Design the ball joint's cup for the ends of wiper push rods. Sizes count from the ball's centre.
- Steel ball, 12 mm, cut flat 5 mm above its centre. It stands on a neck of 8 or 10 mm.
- The rod's end is 2 mm steel sheet, 24 mm wide, with a 17.5 mm hole. Its middle plane passes through the ball's centre.
- The cup must never leave the rod. It is pushed onto the ball at assembly, without tools on the far side, and must stay there.
- The rod pushes and pulls in its own plane with up to 1250 N. It tilts by up to 10.5 degrees.
- A foam seal presses on the cup from below, so the cup may reach at most 3 mm below the centre.
- The top must keep water out of the grease.
- 900,000 a year.

Acetal slides well on greased steel and is springy enough to snap. The cup is moulded straight into the rod's hole. Two flanges, 21 mm across and 5.2 mm high over both, lock it to the sheet.

The seat is 12.15 mm in diameter. Below the centre it closes to a lip of 11.6 mm, which the ball has to spread by 0.2 mm all round. A ring groove in the underside, 1.6 mm deep, leaves the lip thin enough to do so. I expect about 200 N to push it on, to be tested. The same shallow lip lets the moulding strip off its core.

The rod's force runs across the lip, not against it. 1250 N on about 73 mm² of seat is 17 MPa.

A dome closes the top, 7.6 mm above the centre. Its 2.5 mm vent lets trapped air and grease escape as the ball goes in; a hole that small, filled with grease, lets in little water.

The part in OpenSCAD (millimetres):

```openscad
// Closed socket.

$fn = 96;

BALL_D = 12;
ROD_T = 2;
ROD_EYE = 17.5;
SOCKET_D = 21;
SOCKET_H = 2.6;
DOME_D = 15;
DOME_H = 7.6;
VENT_D = 2.5;
SOCKET_PLAY = 0.15;
SOCKET_LIP = 0.2;
LIP_GROOVE = [13.6, 15.6, 1.6];  // bore, outside, height; the groove lets the lip spread under about 200 N
EDGE_R = 0.9;
CROWN_R = 7.5;
eps = 0.01;

r = SOCKET_D / 2;
seat = (BALL_D + SOCKET_PLAY) / 2;
lip = BALL_D / 2 - SOCKET_LIP;
lip_z = sqrt(pow(seat, 2) - pow(lip, 2));

// half section of the body, with the slot for the rod eye
module body() {
    difference() {
        hull() {
            translate([0, -SOCKET_H]) square([r - EDGE_R, 2 * SOCKET_H]);
            for (side = [-1, 1])
                translate([r - EDGE_R, side * (SOCKET_H - EDGE_R)]) circle(EDGE_R);
        }
        translate([ROD_EYE / 2, -ROD_T / 2]) square([r, ROD_T]);
    }
}

// the crown bulges outward with a radius of 7.5
run = DOME_D / 4;
rise = DOME_H - SOCKET_H;
chord = norm([run, rise]);
crown_depth = sqrt(pow(CROWN_R, 2) - pow(chord / 2, 2));
crown_centre = [DOME_D * 3 / 8, (SOCKET_H + DOME_H) / 2] - crown_depth * [rise, run] / chord;
crown_start = atan2(SOCKET_H - crown_centre[1], DOME_D / 2 - crown_centre[0]);
crown_end = atan2(DOME_H - crown_centre[1], DOME_D / 4 - crown_centre[0]);
crown_steps = 24;

module dome() {
    polygon(concat(
        [[0, 0], [DOME_D / 2, 0]],
        [for (i = [0 : crown_steps])
            let (a = crown_start + (crown_end - crown_start) * i / crown_steps)
            crown_centre + CROWN_R * [cos(a), sin(a)]],
        [[0, DOME_H]]
    ));
}

rotate_extrude()
difference() {
    union() {
        body();
        dome();
    }

    // vent
    translate([-eps, 0]) square([VENT_D / 2 + eps, DOME_H + 1]);

    // ball seat
    circle(seat);

    // lip
    polygon([
        [-eps, -lip_z],
        [lip, -lip_z],
        [lip + 0.4, -SOCKET_H],
        [lip + 0.4, -SOCKET_H - eps],
        [-eps, -SOCKET_H - eps]
    ]);

    // lip groove
    translate([LIP_GROOVE[0] / 2, -SOCKET_H - eps])
        square([(LIP_GROOVE[1] - LIP_GROOVE[0]) / 2, LIP_GROOVE[2] + eps]);
}
```
